Two driven wheels push a 13.5 kg garden robot over wet grass and up 35% slopes. This part is the wheel's running surface.

Datum: wheel axis, with z = 0 at the inner face.
- Wheel body: glass-filled polypropylene, 48 mm wide. Its drum is 171.6 mm across at z 0 and 170.4 at z 44, then steps down to 163. Ten tapered ridges run along the drum: 3.2 wide and up to radius 87.7 at z 0, 2.4 wide and up to 87.3 where they end at z 42.
- Rolling radius: 100 mm, fixed by the chassis height
- Wheel arch: radius 119 mm, about a line 5 mm above the wheel axis
- Torque: 2.8 N m climbing, 7 N m with the wheel held fast
- It should also run quietly over paving
- Sun, grit, fertiliser
- Quantity: 40,000 a year

Grip on wet grass needs teeth that bite, and paving needs them soft. I use a TPE moulded straight over the wheel body, since suitable grades bond to polypropylene. The ten ridges key it against torque: 7 N m is only 82 N at the drum. At the outer face it wraps over the step.

The band reaches a radius of 93 and the teeth 100. Each tooth is about 8 mm wide where it leaves the band and 2.6 at its rounded tip, so it enters the turf and sheds soil.

There are 24 teeth in each of two rows, set half a pitch apart. On paving a single row would let the wheel sink by nearly 100 × (1 − cos 7.5°) = 0.9 mm between teeth; the staggered rows cut that to 0.2. The tool parts between the rows, and each row tapers away from that line.

The part in FreeCAD (millimetres):

```python
"""Tread."""

import math
import FreeCAD as App
import Part
from FreeCAD import Vector

FINE_DRAFT = 0.01  # on ribs, bosses and guides
AXLE_Z = 100  # also the wheel's radius over its teeth
WHEEL_WIDTH = 48
WHEEL_FACE_R = 81.5
DRUM_R = 85.8
TREAD_R = 93
TEETH, SPOKE_ANGLE = 24, 28
ORIGIN, AXIS = Vector(0, 0, 0), Vector(0, 0, 1)


def outline(corners, z=0, grow=0):
    """A closed wire through corners (x, y, radius), counter-clockwise, moved outward by grow."""
    turns = []
    for before, corner, after in zip(corners[-1:] + corners[:-1], corners, corners[1:] + corners[:1]):
        p = Vector(corner[0], corner[1], z)
        a = (p - Vector(before[0], before[1], z)).normalize()
        b = (Vector(after[0], after[1], z) - p).normalize()
        mitre = Vector(a.y + b.y, -a.x - b.x, 0) * (1 / (1 + a.dot(b)))
        p, side = p + mitre * grow, math.copysign(1, a.cross(b).z)
        r = max(corner[2] + side * grow, 0.3) if len(corner) > 2 and corner[2] else 0
        run = r * abs(a.cross(b).z) / (1 + a.dot(b))
        middle = p - (mitre - Vector(mitre).normalize()) * (side * r)
        turns.append((p - a * run, middle, p + b * run, r))
    edges = []
    for (start, middle, end, r), following in zip(turns, turns[1:] + turns[:1]):
        if r:
            edges.append(Part.Arc(start, middle, end).toShape())
        edges.append(Part.LineSegment(end, following[0]).toShape())
    return Part.Wire(edges)


def drafted(corners, *levels):
    """A solid on that outline through levels (z, grow)."""
    return Part.makeLoft([outline(corners, z, grow) for z, grow in levels], True, True)


def rib(a, b, thick, tip, root, draft=FINE_DRAFT):
    """A straight rib from a to b, thick at z = tip and thicker toward z = root."""
    side = (Vector(b[0], b[1], 0) - Vector(a[0], a[1], 0)).normalize().cross(AXIS) * (thick / 2)
    corners = [(p[0] + s * side.x, p[1] + s * side.y) for p, s in ((a, 1), (b, 1), (b, -1), (a, -1))]
    return drafted(corners, (tip, 0), (root, draft * abs(root - tip)))


lip = WHEEL_WIDTH - 4
# keys that the tread is moulded round
key = rib((DRUM_R - 2, 0), (DRUM_R + 1.5, 0), 2.4, lip - 2, 0)
keys = [key.rotated(ORIGIN, AXIS, 36 * k + 18) for k in range(10)]

middle = WHEEL_WIDTH / 2
first_tooth = 270 - SPOKE_ANGLE + 180 / TEETH
tooth = [(TREAD_R - 2, -5), (AXLE_Z, -1.3, 0.8), (AXLE_Z, 1.3, 0.8), (TREAD_R - 2, 5)]
profile = [(DRUM_R, 0), (TREAD_R - 0.6, 0), (TREAD_R, middle), (TREAD_R - 0.5, WHEEL_WIDTH - 1), (TREAD_R - 1.5, WHEEL_WIDTH),
           (WHEEL_FACE_R - 0.1, WHEEL_WIDTH), (WHEEL_FACE_R, lip), (DRUM_R - 0.6, lip), (DRUM_R, 0)]
band = Part.Face(Part.makePolygon([Vector(x, 0, z) for x, z in profile])).revolve(ORIGIN, AXIS, 360)
band = band.rotated(ORIGIN, AXIS, first_tooth)  # the seam lies under a tooth

# two rows of teeth, half a pitch apart
rows = (drafted(tooth, (middle, 0), (WHEEL_WIDTH - 1, -0.4)),
        drafted(tooth, (0.5, -0.4), (middle, 0)).rotated(ORIGIN, AXIS, 180 / TEETH))
teeth = [one.rotated(ORIGIN, AXIS, 360 / TEETH * k + first_tooth) for k in range(TEETH) for one in rows]
tread = band.multiFuse(teeth).cut(keys)

result = tread
Part.show(result)
```
